- Closes the strip of side wall between two hinged doors on a machine enclosure. It doesn't open, and carries only itself.
- Lengths are from the machine's front, heights from the floor.
- The doors' hinge axes stand at 1275 and 1665, 9 mm behind the wall's outer face. Their barrels are 18 mm in diameter and must turn freely.
- Behind each hinge is a 60 mm wide post, centred on the axis, its face 50 mm behind the wall's outer face.
- Rails in the same plane as the posts have one 6.6 mm hole each, at 1470, 55 and 2204 high. They are reached from inside.
- Height available: 20 to 2236; the doors run from 35 to 2224.
- Indoors, beside a service aisle; people pass all day, so no edges or screws to catch on.
- One per machine, 12 machines a year.

This panel only has to close a gap and stay flat, so it is a plain tray of 2.5 mm DC01, laser cut and folded, 366 x 2189 mm and 50 mm deep.

- **Width:** each edge stands 12 mm from a hinge axis. The barrel's radius is 9 mm, which leaves 3 mm for it to turn.
- **Sides:** the 50 mm flanges reach back to the posts and land 18 mm inside each one's edge. They stiffen the long sheet and keep it from rocking about its screws.
- **Fixing:** 35 mm lips at top and bottom lie on the rails, each with one M6 thread on the centre line. The screws come from inside, so the aisle side is smooth. Two are enough: the panel weighs about 21 kg (1.08 m² of 2.5 mm steel), or some 105 N a screw.
- **Bends:** 5 mm outside radius, so the edges toward the aisle are round, apart from a 5 mm notch at each corner. Left as the laser cuts them, the notches' edges would be sharp, and the lower two face the aisle at ankle height. So the blank's edges are rounded to at least 0.5 mm on both faces while it is still flat, before folding.

The model, in FreeCAD:

```python
"""Filler panel.

x runs rearward from its middle, 1470 from the machine's front,
y inward from the wall's outer face, z up from its lower edge, 35 above the floor.
"""

import FreeCAD as App
import Part
from FreeCAD import Vector

SKIN = 2.5
DEPTH = 50
LIP = 35
FOLD = 2 * SKIN  # outside radius of a bend
PANEL_Z = 35
SEAM_Z = 2230
SEAM = 12
PANEL_H = SEAM_Z - SEAM / 2 - PANEL_Z
HINGE_GAP = 12  # half gap at a hinged seam
LIP_SCREW = 20
RIGHT_SEAMS = (1275, 1665)
RIGHT = Vector(1, 0, 0)
BACK = Vector(0, 1, 0)
UP = Vector(0, 0, 1)


def outline(points):
    """A face through corners (x, y, z) or (x, y, z, radius), the first one sharp."""
    corners = [Vector(*p[:3]) for p in points]
    edges = []
    last = corners[0]
    for i in range(1, len(corners)):
        corner = corners[i]
        radius = points[i][3] if len(points[i]) > 3 else 0
        if radius:
            before = (corners[i - 1] - corner).normalize()
            after = (corners[(i + 1) % len(corners)] - corner).normalize()
            start, end = corner + before * radius, corner + after * radius
            centre = corner + (before + after) * radius
            middle = centre + (corner - centre).normalize() * radius
            edges.append(Part.makeLine(last, start))
            edges.append(Part.Arc(start, middle, end).toShape())
            last = end
        else:
            edges.append(Part.makeLine(last, corner))
            last = corner
    edges.append(Part.makeLine(last, corners[0]))
    return Part.Face(Part.Wire(edges))


def tray(width):
    """A panel folded back on four sides, with lips at top and bottom."""
    half = width / 2
    x = FOLD - half
    inner = DEPTH - SKIN
    top = PANEL_H - SKIN
    lipped = outline([
        (x, DEPTH, PANEL_H - LIP),
        (x, DEPTH, PANEL_H, FOLD),
        (x, 0, PANEL_H, FOLD),
        (x, 0, 0, FOLD),
        (x, DEPTH, 0, FOLD),
        (x, DEPTH, LIP),
        (x, inner, LIP),
        (x, inner, SKIN, SKIN),
        (x, SKIN, SKIN, SKIN),
        (x, SKIN, top, SKIN),
        (x, inner, top, SKIN),
        (x, inner, PANEL_H - LIP),
    ]).extrude(RIGHT * (width - 2 * FOLD))
    sides = outline([
        (-half, DEPTH, FOLD),
        (-half, 0, FOLD, FOLD),
        (half, 0, FOLD, FOLD),
        (half, DEPTH, FOLD),
        (half - SKIN, DEPTH, FOLD),
        (half - SKIN, SKIN, FOLD, SKIN),
        (SKIN - half, SKIN, FOLD, SKIN),
        (SKIN - half, DEPTH, FOLD),
    ]).extrude(UP * (PANEL_H - 2 * FOLD))
    # The blank's cut edges are rounded to at least 0.5 before folding; the model leaves them square
    body = lipped.fuse(sides).removeSplitter()
    holes = [Part.makeCylinder(6 / 2, SKIN, Vector(0, inner, z), BACK)
             for z in (LIP_SCREW, PANEL_H - LIP_SCREW)]
    return body.cut(holes)


result = tray(RIGHT_SEAMS[1] - RIGHT_SEAMS[0] - 2 * HINGE_GAP)
Part.show(result)
```
